The motor shaft for a robot's largest joint; it turns at 2000 rpm with about 4 N m. Datum: joint axis, z = 0 at the joint's front face.

Along it sit, in order: a bearing 40 in bore, z 10 to 17; the reducer's wave generator, bore 43, pressed on, z 48 to 64; a seal lip for 45 mm, z 65 to 69; a bonded magnet ring, bore 62, z 75 to 104; a bearing 20 in bore, z 111 to 118. From z = 121 come the slip brake's two keyed discs (bore 18.2, 16.6 across flats) with a loose star between them, a disc spring, an 18 mm circlip with its rear face at 128.5, and an encoder ring, bore 18, to 131.5.

A 12 mm cable tube runs through the middle at a different speed and mustn't touch. The wave generator pushes both ways. 600 a year.

Bearing seats, a seal land and a press fit on one shaft call for a steel that grinds well, so it is 42CrMo4, turned from both ends with the seats ground.

The diameters rise from the front to the magnet ring and fall behind it, so everything slides on from its own end. A 65 mm collar at z = 104 stops the ring. Both bearings have a shoulder on the inner side, which lets them take the wave generator's push in either direction.

The bore is 14 mm at the rear, 1 mm clear of the cable tube all round. Ahead of z = 98 it opens to 34 mm, which removes dead weight and inertia and leaves 3 mm under the front bearing.

At the rear, two flats 16.4 mm apart drive the brake discs. The wall there is only 1.2 mm, but treated as a plain 16.4 x 14 tube it sees about 10 MPa at 4 N m. A groove 17 mm across holds the circlip.

The model, in OpenSCAD:

```openscad
// Large motor shaft.

$fn = 180;
eps = 0.01;

TIGHT = 0.04;  // of a press fit
RING_FIT = 0.01;  // of a bearing ring: k5 on the shaft, M7 in the bore
BOND = 0.06;  // of a bonded seat

face = 8;
body_end = 68;
front = [40, 52];
stack = 25;
coil = 6;
rotor = 62;
web = 120;

BEARING_W = 7;
REAR_BEARING = [20, 32];
WEB_T = 9;
SHAFT_BORE = 14;
STAR_SEAT = 18;
STAR_FLATS = 16.4;
DISC_Z = 1;
DISC_T = 1.5;
SPRING_T = 1.3;
CLIP_T = 1.2;
CLIP_GROOVE = [17, 1.3];
STAR_Z = DISC_Z + DISC_T;
STAR_T = 2;
SPRING_Z = STAR_Z + STAR_T + DISC_T;
CLIP_Z = SPRING_Z + SPRING_T;
RING_T = 3;
MOTOR_RING_Z = CLIP_Z + CLIP_T;
SHAFT_END = MOTOR_RING_Z + RING_T;

// The point at distance d from p towards q.
function toward(p, q, d) =
    let (a = [p[0], p[1]], b = [q[0], q[1]])
    a + (b - a) * d / norm(b - a);

// An outline whose corners [a, b, size] are chamfered.
function broken(points) =
    let (n = len(points))
    [for (k = [0 : n - 1])
        let (p = points[k])
        each len(p) == 2 ? [p] : [
            toward(p, points[(k + n - 1) % n], p[2]),
            toward(p, points[(k + 1) % n], p[2])
        ]];

module ring(inner, outer, z0, z1) {
    rotate_extrude()
        translate([inner / 2, z0])
            square([(outer - inner) / 2, z1 - z0]);
}

// Front and rear face of the stator's laminations.
z0 = body_end + 3 + coil;
z1 = z0 + stack;

// Radii of the shaft, front to rear
journal_r = (front[0] + RING_FIT) / 2;
cam_r = (front[0] + 3 + TIGHT) / 2;
land_r = (front[0] + 5) / 2;  // under the lip seal between reducer and motor
rotor_r = (rotor - BOND) / 2;
shoulder_r = REAR_BEARING[0] / 2 + 1.5;
rear_r = (REAR_BEARING[0] + RING_FIT) / 2;
star_r = (STAR_SEAT - BOND) / 2;
front_bore_r = front[0] / 2 - 3;

nose = face + 2;
end = web + SHAFT_END;

shaft_profile = [
    [front_bore_r, nose],
    [journal_r, nose, 0.4],
    [journal_r, nose + BEARING_W],
    [cam_r, nose + BEARING_W, 0.4],
    [cam_r, body_end - 4],
    [land_r, body_end - 4, 0.4],
    [land_r, z0 - 3],
    [rotor_r, z0 - 3, 0.5],
    [rotor_r, z1 + 2],
    [rotor_r + 1.5, z1 + 2],
    [rotor_r + 1.5, z1 + 4],
    [shoulder_r, z1 + 4],
    [shoulder_r, web - WEB_T],
    [rear_r, web - WEB_T],
    [rear_r, web + DISC_Z, 0.3],
    [star_r, web + DISC_Z],
    [star_r, end, 0.4],
    [SHAFT_BORE / 2, end],
    [SHAFT_BORE / 2, z1 - 4],
    [front_bore_r, z1 - 4]
];

module shaft() {
    difference() {
        rotate_extrude()
            polygon(broken(shaft_profile));

        ring(CLIP_GROOVE[0], STAR_SEAT + 2 * eps,
             web + MOTOR_RING_Z - CLIP_GROOVE[1], web + MOTOR_RING_Z);

        // two flats drive the brake discs
        for (i = [-1, 1])
            translate([STAR_FLATS * i, 0, web + DISC_Z + SHAFT_END / 2])
                cube([STAR_FLATS, STAR_SEAT, SHAFT_END], center = true);
    }
}

shaft();
```
